- Folds down from a coffee machine's front to hold an espresso cup, and folds up out of the way for mugs.
- Datum: the pivot axis.
- Hinge: two cheeks, inner faces 84.6 mm apart, each 4 mm thick with a 2.3 mm hole right through, open on the outside. The recess above is 95 mm wide.
- Wall behind: 5.5 mm from the axis and 2.5 mm thick. A ledge lies 4.7 mm below the axis.
- The wall has two windows, x 31.4 to 39.6 each side, from 14.5 mm below the axis to 4.5 mm above. Their top edges can serve as a stop.
- Folded up, the shelf leans on a rib 4.5 mm behind the axis and 88.5 mm above it, with a magnet behind.
- Coffee falls 54.5 mm in front of the axis, 10 mm each side of the middle.
- Load: a 0.4 kg cup. Drips must pass through. Hot splashes, daily wiping.
- 4,000 a year.

A cup stands under the two jets and spilt coffee must run away, so the shelf is an open web in a frame. It is moulded in copolyester, 84 mm wide and reaching 90.5 mm from the pivot. The radial ribs are 1.8 mm wide and 7 mm deep, for stiffness with little surface to stand wet.

The 9 mm foot takes a 2 mm steel pin pressed 6 mm deep at each end. Its corners decide whether it turns. Square, the rear one would swing at 6.3 mm and hit the wall at 5.5 mm; a 1.5 mm bevel brings it to 5.35 mm. The front one is rounded to pass the ledge at 4.7 mm.

Two heels, 7 mm wide, reach 12.5 mm past the pivot, through the windows. They stop the shelf level: 4 N × 54.5 mm over 5.5 mm is 20 N on each. A small magnet near the free edge holds it up, and side tabs give a finger grip.

The foot is cored from the underside, so that coffee runs off it. Opening on the face that lies uppermost when the shelf is down, its core, 66 × 4 mm and 6.5 mm deep, would hold up to 1.7 ml, and the two 3 mm holes beside it would fill too. The price is a slot that shows below the web when the shelf is folded up.

CAD program (FreeCAD, mm):

```python
"""Cup shelf."""

import math

import FreeCAD as App
import Part
from FreeCAD import Vector

THIN = 2.5
DRAFT = 1
DEEP = 0.55
SHELF_X = 42
SHELF_H = 90.5
SHELF_T = 9
PETALS = 20
KNUCKLE = SHELF_T / 2
KNUCKLE_BEVEL = 1.5
PIN_D = 2
PIN_GRIP = 6
HEEL_X, HEEL_L = (32, 39), 12.5  # stop the lowered shelf
CATCH_Z = SHELF_H - 2  # magnets keep the shelf folded up

mid, rib = 45.5, 1.8
front, back, foot = -KNUCKLE, KNUCKLE, 0.1 - KNUCKLE
web = front + 2  # the ribs lie between here and the back


def lean(depth, angle=DRAFT):
    return depth * math.tan(math.radians(angle))


def spokes(radius, count, start=0):
    """Places around a circle, each turned to point outward."""
    return [
        App.Placement(Vector(), App.Rotation(Vector(0, -1, 0), start + k * 360 / count))
        * App.Placement(Vector(radius, 0, 0), App.Rotation())
        for k in range(count)
    ]


def ribs(length, places):
    x, z = length / 2, rib / 2
    wide = z + lean(back - web)
    solids = []
    for place in places:
        solid = Part.makeWedge(-x, web, -z, -wide, -x, x, back, z, wide, x)
        solid.Placement = place
        solids.append(solid)
    return solids


def star(r, grow):
    points = []
    for k in range(2 * PETALS):
        radius, angle = r - 6 * (k % 2 == 0), math.radians(k * 180 / PETALS)
        points.append(Vector(radius * math.cos(angle), 0, radius * math.sin(angle)))
    # all sides are equally far from the centre, so the draft is a plain scaling
    reach = r * (r - 6) * math.sin(math.pi / PETALS) / (points[1] - points[0]).Length
    points = points + points[:1]
    wires = [
        Part.makePolygon([p * scale + Vector(0, y, 0) for p in points])
        for y, scale in ((web, 1), (back, 1 + grow / reach))
    ]
    return Part.makeLoft(wires, True, True)


def disc(r, grow):
    return Part.makeCone(r, r + grow, back - web, Vector(0, web, 0), Vector(0, 1, 0))


def rounded_rect(width, height, r, y, inset=0):
    x, z, r = width / 2 - inset, height / 2 - inset, r - inset
    c = r * (1 - math.sqrt(0.5))
    edges = [
        Part.LineSegment(Vector(r - x, y, -z), Vector(x - r, y, -z)),
        Part.Arc(Vector(x - r, y, -z), Vector(x - c, y, c - z), Vector(x, y, r - z)),
        Part.LineSegment(Vector(x, y, r - z), Vector(x, y, z - r)),
        Part.Arc(Vector(x, y, z - r), Vector(x - c, y, z - c), Vector(x - r, y, z)),
        Part.LineSegment(Vector(x - r, y, z), Vector(r - x, y, z)),
        Part.Arc(Vector(r - x, y, z), Vector(c - x, y, z - c), Vector(-x, y, z - r)),
        Part.LineSegment(Vector(-x, y, z - r), Vector(-x, y, r - z)),
        Part.Arc(Vector(-x, y, r - z), Vector(c - x, y, c - z), Vector(r - x, y, -z)),
    ]
    return Part.Wire([e.toShape() for e in edges])


def outline(y, inset=0):
    x, low, high, r = SHELF_X - inset, foot + inset, SHELF_H - inset, 13 - inset
    c = r * (1 - math.sqrt(0.5))
    edges = [
        Part.LineSegment(Vector(-x, y, low), Vector(x, y, low)),
        Part.LineSegment(Vector(x, y, low), Vector(x, y, high - r)),
        Part.Arc(Vector(x, y, high - r), Vector(x - c, y, high - c), Vector(x - r, y, high)),
        Part.LineSegment(Vector(x - r, y, high), Vector(r - x, y, high)),
        Part.Arc(Vector(r - x, y, high), Vector(c - x, y, high - c), Vector(-x, y, high - r)),
        Part.LineSegment(Vector(-x, y, high - r), Vector(-x, y, low)),
    ]
    return Part.Wire([e.toShape() for e in edges])


def foot_edges(shape, y):
    return [
        e
        for e in shape.Edges
        if e.CenterOfMass.z < foot / 2 and abs(e.CenterOfMass.y - y) < 0.01
    ]


window = (2 * (SHELF_X - 4), SHELF_H - 4 - KNUCKLE, 9)

# openings between the ribs, from the rim to the middle
slope = lean(back - web)
rim = Part.makeLoft(
    [rounded_rect(*window, web), rounded_rect(*window, back, slope)], True, True
)
openings = [
    rim.cut(ribs(30, spokes(45, PETALS, 180 / PETALS)) + [star(31.5, slope)]),
    star(28.5, -slope).cut(ribs(8, spokes(20.5, PETALS)) + [disc(18, slope)]),
    disc(16, -slope).cut(ribs(12, spokes(10.5, 8)) + [disc(6.5, slope)]),
    disc(4.5, -slope),
]

body = Part.makeLoft([outline(back), outline(front, lean(SHELF_T, DEEP))], True, True)
body = body.makeFillet(KNUCKLE - 0.2, foot_edges(body, front))
body = body.makeChamfer(KNUCKLE_BEVEL, foot_edges(body, back))  # swings clear of the wall behind

# finger tabs
tabs = []
for s in (-1, 1):
    tab = Part.makeBox(3.5, 3, 18, Vector(s * (SHELF_X + 0.75) - 3.5 / 2, front, 57.5 - 18 / 2))
    sides = [e for e in tab.Edges if abs(e.tangentAt(e.FirstParameter).y) > 0.99]
    tabs.append(tab.makeFillet(1, sides))
body = body.fuse(tabs).removeSplitter()

recess = Part.Face(rounded_rect(*window, front)).extrude(Vector(0, 2, 0))
body = body.cut(recess.translated(Vector(0, 0, mid)))
for opening in openings:
    body = body.cut(opening.translated(Vector(0, 0, mid)))

hollow = SHELF_X - PIN_GRIP - 3  # the foot is cored out between its knuckles, from the underside, so that no coffee stands in it
core = (2 * hollow, KNUCKLE - 0.5, 1)
depth = SHELF_T - THIN
pocket = Part.makeLoft(
    [rounded_rect(*core, front), rounded_rect(*core, front + depth, lean(depth))], True, True
)
body = body.cut(pocket.translated(Vector(0, 0, (KNUCKLE - 3.5) / 2)))

depth = SHELF_T - 2
for s in (-1, 1):
    body = body.cut(
        Part.makeCone(
            3 / 2,
            3 / 2 - lean(depth),
            depth,
            Vector(s * (SHELF_X - 3.5), front, KNUCKLE + 1.2),
            Vector(0, 1, 0),
        )
    )
body = body.cut(Part.makeBox(12.2, 3, 2.2, Vector(-12.2 / 2, back - 3, CATCH_Z - 2.2 / 2)))

for s in (-1, 1):
    body = body.cut(
        Part.makeCylinder(
            (PIN_D - 0.04) / 2, PIN_GRIP, Vector(s * SHELF_X, 0, 0), Vector(-s, 0, 0)
        )
    )

heels = []
slope = lean(3.5)
for s in (-1, 1):
    x1, x2 = sorted(s * x for x in HEEL_X)
    heels.append(
        Part.makeWedge(
            x1 + slope, back - 3.5, slope - HEEL_L, -HEEL_L, x1,
            x2 - slope, back, -2 - slope, -2, x2,
        )
    )
result = body.fuse(heels).removeSplitter()
Part.show(result)
```
